Three slim pins lift a 200 mm wafer off a hot plate at up to 200 °C. You're designing the pin; we use 1,200 a year.

Heights are from the mouth of its holder, a round socket 2.55 mm wide and 6 mm deep. On the pins, the wafer's underside rests at +63 mm; with the pins down, it lies on the hot plate at +64.1 mm, clear of their tips. Holder and pin travel 20 mm together. On the way the pin runs through a guide bush with a 4.2 mm bore and a 5 mm hole in the hot plate, touching neither. When it is up, a cold plate with a slot 5 mm wide slides past it, between +49 and +59.

The wafer weighs 55 g. Allow all of it on one pin, plus a quarter of that sideways as the wafer settles. No metal may touch the wafer, and the tip must not scratch it. The three tips are levelled on a gauge when the pins are set in their holders.

Metal is barred at the tip, and a plastic pin this slim would bend and creep at 200 °C. Alumina is clean, hard and very stiff, so the whole pin is one piece of it.

At 2.5 mm diameter it fits the socket and leaves 0.85 mm a side in the bush and 1.25 mm in the slot. The sideways load is 0.14 N; at 63 mm of free length it bends the pin by 0.14 x 63³/(3 x 350,000 x 1.92) = 0.02 mm. The socket's 0.05 mm of play can lean it more: with 5.5 mm of pin in the socket, by 0.05 x (63 + 5.5/2)/5.5 = 0.60 mm at the tip. At least 0.85 - 0.60 - 0.02 = 0.23 mm a side remains, so the pin still runs clear.

From the tip to the socket's floor is 63 + 6 = 69 mm. A pin of that length would stand on the floor, with no room for cement under it, and the gauge could raise a tip but not lower one. So the pin is 68.5 mm long: this leaves 0.5 mm under the foot for levelling, and 5.5 mm in the socket. The foot is plain and square, to be cemented into the socket while the gauge sets the height.

The tip's edge is rounded to 0.8 mm, which leaves a flat 0.9 mm across: no sharp rim meets the wafer. Alumina shrinks in firing, so the pin is pressed and fired oversize, then ground to diameter, length and nose. A plain cylinder keeps that grinding simple.

CAD program (build123d, mm):

```python
"""Lift pin, as it stands over its socket's floor at z = 0, which is 6 mm below the holder's mouth; its tip points to +z.

PLATE_Z, PIN_TIP and ARM_Z are places in the machine, with the pins down, and count downward.
"""

import math
from build123d import *

PLATE_Z = (65, 71)
PIN_D = 2.5
PIN_TIP = PLATE_Z[0] + 1
ARM_Z = (137, 142)
HOLDER_H = 8
PIN_SEAT = 6
PIN_FOOT = 0.5  # the foot's height over the socket's floor: room for cement and for levelling
PIN_LENGTH, PIN_NOSE = ARM_Z[0] - HOLDER_H + PIN_SEAT - PIN_FOOT - PIN_TIP, 0.8


def bent(points, radii, closed=False):
    """A wire through points, each corner rounded by its radius."""
    points, corners = [Vector(p) for p in points], []
    for k, (corner, radius) in enumerate(zip(points, radii)):
        if not radius:
            corners.append([corner])
            continue
        before, after = ((points[(k + i) % len(points)] - corner).normalized() for i in (-1, 1))
        half = math.radians(before.get_angle(after)) / 2
        reach, rise = radius / math.tan(half), radius / math.sin(half) - radius
        corners.append([corner + before * reach, corner + (before + after).normalized() * rise, corner + after * reach])
    edges = []
    for this, following in zip(corners, corners[1:] + (corners[:1] if closed else [])):
        if len(this) == 3:
            edges.append(Edge.make_three_point_arc(*this))
        if (following[0] - this[-1]).length > 1e-6:
            edges.append(Edge.make_line(this[-1], following[0]))
    return Wire(edges)


def outline(corners, mode=Mode.ADD):
    """A polygon in the open sketch; a third number rounds that corner."""
    add(Face(bent([c[:2] for c in corners], [c[2] if len(c) > 2 else 0 for c in corners], closed=True)), mode=mode)


def turned(profile, mode=Mode.ADD):
    """Revolves a profile of (radius, z) about z."""
    with BuildSketch(Plane.XZ) as section:
        outline(profile)
    revolve(section.sketch, Axis.Z, mode=mode)


with BuildPart() as pin:
    turned([(0, PIN_FOOT), (PIN_D / 2, PIN_FOOT), (PIN_D / 2, PIN_FOOT + PIN_LENGTH, PIN_NOSE), (0, PIN_FOOT + PIN_LENGTH)])

result = pin.part
```
